Design the disc that lets a light sensor count a robot wheel's travel. The wheel is 65 mm across and turns with the disc's shaft; one count may be 12 mm of travel at most. Datum: the shaft axis. The plastic shaft end is 5.3 mm across with flats 3.6 mm apart, and 3.45 mm of it sticks out past a shoulder. Those sizes hold at the shoulder; from there it tapers by 0.6° a side.

The robot's deck lies above, its underside 12.5 mm from the axis. Over the disc it has an opening 18.5 mm long and 5.2 mm wide, and the sensor's fork comes down through a second slot that crosses it. Both are centred over the axis, 1.25 mm past the shoulder, and the 5.2 mm lies along the shaft. The light beam crosses about 3 mm below the deck's underside. The disc turns at up to 200 rpm and carries no load, but it must not creep along the shaft or wobble into the sensor. Make it for 40,000 pieces a year.

One turn of the wheel is π × 65 = 204 mm, so at least 18 slots are needed. I take 20, which gives 10.2 mm a count.

The beam crosses 9.5 mm from the axis. The slots run from 8.1 to 11.5 mm, so a sensor mounted a little high or low still reads. They are 1.3 mm wide, and the bars between them are 1.2 mm at the narrow end. At the beam the bars are 1.7 mm wide.

The disc is 26 mm across, which leaves a closed rim 1.5 mm wide outside the slots. The rim rises 0.5 mm into the deck's opening.

It is moulded in black ABS, which blocks the beam. At 2.5 mm thick it uses most of the 3.45 mm of shaft. The bore has the shaft's flatted shape, with two small ribs on each flat that crush by 0.1 mm as the disc is pushed to the shoulder.

The slots and the rim have 0.6° of draft a side, as the bore has; without it they would drag in the mould. It makes each slot 0.05 mm wider at the face toward the shoulder, and the rim 0.05 mm smaller across at the other face. The beam must pass both faces, so it still sees slots of 1.3 mm and bars of 1.7 mm.

The model, in CadQuery:

```python
"""Encoder disc. z runs along the shaft, and the face at z = 0 meets the shoulder."""

import math
import cadquery as cq

fine_draft = 0.6
lead_in = 0.3
crush, crush_rib_r, crush_rib_pitch = 0.2, 0.25, 2.4  # ribs that grip the shaft
play = 0.2
sheet_t = 3
body_w = 100
cross_y = 21.3
case_w = 18.8
case_y = body_w / 2 - sheet_t - case_w / 2
shaft_d, shaft_flats, shaft_l, flat_l = 5.4, 3.7, 37, 8.4
disc_d, disc_t = 26, 2.5
disc_slots, disc_slot_w, disc_slot_l, disc_slot_r = 20, 1.3, 3.4, 9.8
disc_z = case_y - cross_y - disc_t / 2


def flatted(diameter, flats, mouth_z):
    """A circle with two flats: the section of the shaft's end."""
    x, y = math.sqrt(diameter**2 - flats**2) / 2, flats / 2
    return (
        cq.Workplane("XY", origin=(0, 0, mouth_z))
        .moveTo(-x, -y)
        .lineTo(x, -y)
        .threePointArc((diameter / 2, 0), (x, y))
        .lineTo(-x, y)
        .threePointArc((-diameter / 2, 0), (-x, -y))
        .close()
    )


def crush_rib(mouth_z, depth, draft):
    """A round rib along z with a pointed nose."""
    return (
        cq.Workplane("XZ")
        .polyline([
            (0, mouth_z + lead_in),
            (crush_rib_r, mouth_z + 3 * lead_in),
            (crush_rib_r + depth * math.tan(math.radians(draft)), mouth_z + depth),
            (0, mouth_z + depth),
        ])
        .close()
        .revolve(360, (0, 0), (0, 1))
    )


def shaft_socket(z, mouth_z, depth):
    """The socket that takes the shaft's tapered end from z, measured from the shaft's middle, outward: a slip fit, with two crush ribs on each flat."""
    less = 2 * (z - shaft_l / 2 + flat_l) * math.tan(math.radians(fine_draft))
    across, flats = shaft_d - less + play / 2, shaft_flats - less + play / 2
    socket = flatted(across, flats, mouth_z).extrude(depth, taper=fine_draft)
    lead = flatted(across + 2 * lead_in, flats + 2 * lead_in, mouth_z).extrude(2 * lead_in, taper=45)
    rib = crush_rib(mouth_z, depth, fine_draft).val()
    ribs = (
        cq.Workplane("XY")
        .rarray(crush_rib_pitch, shaft_flats - less - crush + 2 * crush_rib_r, 2, 2)
        .eachpoint(lambda loc: rib.moved(loc))
    )
    return socket.union(lead).cut(ribs)


slot_draft = 2 * disc_t * math.tan(math.radians(fine_draft))  # what the slots gain toward the shoulder

disc = cq.Workplane("XY").circle(disc_d / 2).extrude(disc_t, taper=fine_draft)
slots = (  # slots, at their wide end
    cq.Workplane("XY")
    .polarArray(disc_slot_r, 0, 360, disc_slots)
    .rect(disc_slot_l + slot_draft, disc_slot_w + slot_draft)
    .extrude(disc_t, taper=fine_draft)
)

result = disc.cut(slots).cut(shaft_socket(disc_z, 0, disc_t))
```
